An absolute encoder reads the steering angle of a robot's bogie from a magnet on the end of a hardened steel shaft. This part holds the magnet on the shaft. Datum: the shaft's end face, z up.

- Shaft: 10 mm across, with a central hole 5 mm wide and 4.5 deep.
- Magnet: 6 mm across, 2.5 high, its top at z 6.
- Encoder, standing still: sensing face at z 7, in a recess 12 mm across that starts at z 5. Below that is a 12 mm bore, and in it, up to z 0, the shaft's bush, 10 mm inside. The shaft goes in from below, through the bush, with holder and magnet already on it.
- No steel beside the magnet, nor within 3 mm under it, as that would bend its field.
- Turns with the steering, at most 65°/s; no load but its own weight.
- 200 a year.

The field has to stay clear of the steel shaft, so the holder is a non-magnetic distance piece. I choose free-cutting brass, turned from bar: first the stem, then the pocket.

The head is 6 mm high with a pocket 2.5 deep, which leaves 3.5 mm of brass between magnet and shaft. The magnet's top then sits flush at z 6, 1 mm below the sensing face.

At 9 mm diameter the head passes through the 10 mm bush with 0.5 mm to spare all round. In place it clears the 12 mm bore by 1.5 mm all round, and it keeps a wall of 1.45 round the magnet. The pocket is 0.1 mm wider than the magnet, which leaves a film for adhesive.

The stem is 4 mm long in a hole of 4.5, so the head seats on the shaft's face and not on the hole's floor. It has 0.04 mm of play, also for adhesive.

The part in CadQuery (millimetres):

```python
"""Magnet holder. Brass, so that no steel lies beside the magnet or within 3.5 under it. z = 0 is the journal's end."""

import cadquery as cq

MAGNET, HOLDER, HOLDER_STEM = (6, 2.5), (9, 6), (5, 4)  # diameter and height of each
SLIP = 0.04


def magnet_holder_profile():
    stem, r, pocket, floor = (HOLDER_STEM[0] - SLIP) / 2, HOLDER[0] / 2, MAGNET[0] / 2 + 0.05, HOLDER[1] - MAGNET[1]
    outside = [(0, -HOLDER_STEM[1]), (stem - 0.3, -HOLDER_STEM[1]), (stem, 0.3 - HOLDER_STEM[1]), (stem, 0), (r, 0), (r, HOLDER[1] - 0.3), (r - 0.3, HOLDER[1])]
    return outside + [(pocket, HOLDER[1]), (pocket, floor), (0, floor)]


result = cq.Workplane("XZ").polyline(magnet_holder_profile()).close().revolve(360, (0, 0), (0, 1))
```
